Background: a hinged mast stands on a short fixed stub, and one bolt on each side locks it upright. This piece, fixed to the stub's side, takes that bolt.

Measured from the stub's front face and top edge:
- the M10 bolt lies 63 behind and 25 above, and screws into the mast;
- the stub's side is 3 mm steel, 130 deep, and can be welded;
- the mast's side stands 0.5 inside the stub's and has to swing past freely;
- a housing starts 6.5 outside the stub's side, up to 15 below the top edge.

Load: a snagged film pulls 300 N sideways 1.66 m above the joint. Across a mast 150 wide, that lifts one side with 3.3 kN. We need 600 a year, two per machine.

The piece is a flat tab that spans the joint, laser-cut from 5 mm S235. Five millimetres fits inside the 6.5 to the housing and leaves 1.5 for coating and scatter. A plain flat plate on the outside of the stub also keeps the mast's 0.5 of side clearance.

At 3.3 kN the bolt bears on 10 x 5 mm at 66 MPa. Above the 11 mm hole 14.5 of plate remains, so tearing out would shear 2 x 14.5 x 5 = 145 mm2, at 23 MPa.

The lower part laps the stub by 65 over a width of 74, which gives the weld a long outline on thin sheet. The top corners are rounded where the ear stands in the open. The hole has 1 mm of clearance, so the bolt still finds its thread when hinge and welds are slightly out.

The model, in build123d:

```python
"""Ear, drawn flat.

x runs rearward, with the stub's front face at 385; y runs up, with the stub's top edge at 595 (SPLIT_Z).
"""

import math
from build123d import *

X, Y, Z = Vector(1, 0, 0), Vector(0, 1, 0), Vector(0, 0, 1)
CLEAR = {3: 3.4, 4: 4.5, 5: 5.5, 6: 6.6, 8: 9, 10: 11, 12: 13.5}  # clearance holes
SPLIT_Z = 595
LOCK_BOLT = (448, 620)
EAR_T = 5


def at(point, way=Z, x=None):
    """A place whose z axis points along way."""
    return Location(Plane(origin=point, z_dir=way, x_dir=x or (Y if abs(Vector(way).X) > 0.99 else X - Vector(way) * Vector(way).X)))


def outline(*corners):
    """A face through corners (u, v), or (u, v, radius) where one is rounded."""
    runs = []
    for k, corner in enumerate(corners):
        a, p, b = (Vector(*corners[(k + j) % len(corners)][:2]) for j in (-1, 0, 1))
        if len(corner) < 3 or not corner[2]:
            runs.append([p])
            continue
        u, v = (a - p).normalized(), (b - p).normalized()
        half = math.acos(u.dot(v)) / 2
        reach = corner[2] / math.tan(half)
        runs.append([p + u * reach, p + (u + v).normalized() * corner[2] * (1 / math.sin(half) - 1), p + v * reach])
    edges = []
    for run, following in zip(runs, runs[1:] + runs[:1]):
        if len(run) == 3:
            edges.append(Edge.make_three_point_arc(*run))
        if (run[-1] - following[0]).length > 1e-6:
            edges.append(Edge.make_line(run[-1], following[0]))
    face = Face(Wire(edges))
    return face if face.normal_at().Z > 0 else -face


BASE = (Align.CENTER, Align.CENTER, Align.MIN)
CUT = Mode.SUBTRACT


def along_z(face, z0, z1, mode=Mode.ADD):
    extrude(Plane.XY.offset(z0) * face, z1 - z0, dir=Z, mode=mode)


def bosses(d, length, way, points, mode=Mode.ADD):
    with Locations(*[at(p, way) for p in points]):
        Cylinder(d / 2, length, align=BASE, mode=mode)


def holes(d, depth, way, points):
    bosses(d, depth, way, points, CUT)


def make_flat(face, t, *drilled):
    """A flat plate on z = 0, with holes (diameter, centres)."""
    with BuildPart() as plate:
        along_z(face, 0, t)
        for d, centres in drilled:
            holes(d, t, Z, centres)
    return plate.part


x, z = LOCK_BOLT

result = make_flat(outline((x - 24, 530), (x + 50, 530), (x + 50, SPLIT_Z + 5, 10), (x + 14, z + 20, 15), (x - 24, z + 20, 18)), EAR_T, (CLEAR[10], [LOCK_BOLT]))
```
